- One of four equal levers that raise and lower a mower's deck, which weighs 54 kg with its engine.
- Datum: the pivot, a 16 mm pin in a pressed-in bronze bush of 20 mm outside diameter.
- Deck pin: 12 mm, 195 mm to the rear, level with the pivot when the deck is highest.
- Push pin: 10 mm, 75 mm from the pivot, 88 degrees up from the line to the deck pin. A fork with a 10 mm slot, 40 mm deep, grips the lever there.
- Swing: 42 degrees.
- Worst load: 2,250 N at the push pin when an actuator stalls against a jammed deck. On a 40 degree cross slope, 85 N sideways at the deck pin.
- All three holes must match from lever to lever, or the deck hangs crooked.
- Dust and wet cuttings; 1,200 a year.

Everything lies in one plane, so the lever is a flat plate. The fork's 10 mm slot sets its thickness: 8 mm of S235 leaves 1 mm on each side.

A stalled actuator puts 2,250 N × 75 mm = 169 N m into it. The weakest section runs through the bush's bore. With a radius of 21 mm round the pivot, 11 mm of metal stands on each side of the 20 mm hole, and the stress is about 80 MPa. The sideways load adds about 70 MPa there.

From the pivot the arm tapers to a radius of 15 mm round the deck pin, and the shorter horn to 11 mm, following the falling moment. A 12 mm fillet eases the inner corner between them.

The outline is laser cut with all three holes undersize. They are then drilled and reamed in one jig, which gives the press fit for the bush and the same pin distances on every lever.

The model, in build123d:

```python
"""Crank."""

from math import acos, atan2, cos, degrees, dist, radians, sin
from build123d import *

CRANK_T = 8
ARM = 195
HORN = 75
HORN_LEAN = 2
BUSH_D = 20
PIN_D = 10
DECK_PIN_D = 12
HORN_PIN = (HORN * sin(radians(HORN_LEAN)), HORN * cos(radians(HORN_LEAN)))


def polar(r, angle):
    return r * cos(radians(angle)), r * sin(radians(angle))


def normals(circles):
    """For a band led anticlockwise round circles (u, v, r): the outward angle of the straight that leaves each."""
    return [degrees(atan2(b[1] - a[1], b[0] - a[0]) - acos((a[2] - b[2]) / dist(a[:2], b[:2])))
            for a, b in zip(circles, circles[1:] + circles[:1])]


def band(circles, grow=0, plane=Plane.XY):
    """The face inside that band, grown all round."""
    out = normals(circles)
    on = lambda c, angle: Vector(c[:2]) + Vector(polar(c[2] + grow, angle))
    with BuildSketch(plane) as sketch:
        with BuildLine():
            for k, circle in enumerate(circles):
                wrap = (out[k] - out[k - 1]) % 360
                ThreePointArc(on(circle, out[k - 1]), on(circle, out[k - 1] + wrap / 2), on(circle, out[k]))
                Line(on(circle, out[k]), on(circles[(k + 1) % len(circles)], out[k]))
        make_face()
    return sketch.sketch


def holes(d, points, plane=Plane.XY, depth=30):
    """Through holes in a wall that lies on the plane."""
    with BuildSketch(plane) as sketch:
        with Locations(*points):
            Circle(d / 2)
    return extrude(sketch.sketch, depth, both=True, mode=Mode.SUBTRACT)


with BuildPart() as part:
    with BuildSketch(Plane.YZ) as sketch:
        add(band([(0, 0, 21), (ARM, 0, 15)]))
        add(band([(0, 0, 21), (*HORN_PIN, 11)]))
        fillet(sketch.vertices().sort_by_distance((24, 20, 0))[0], 12)
    extrude(amount=CRANK_T / 2, both=True)
    for d, place in ((BUSH_D, (0, 0)), (DECK_PIN_D, (ARM, 0)), (PIN_D, HORN_PIN)):
        holes(d, [place], Plane.YZ)

result = part.part
```
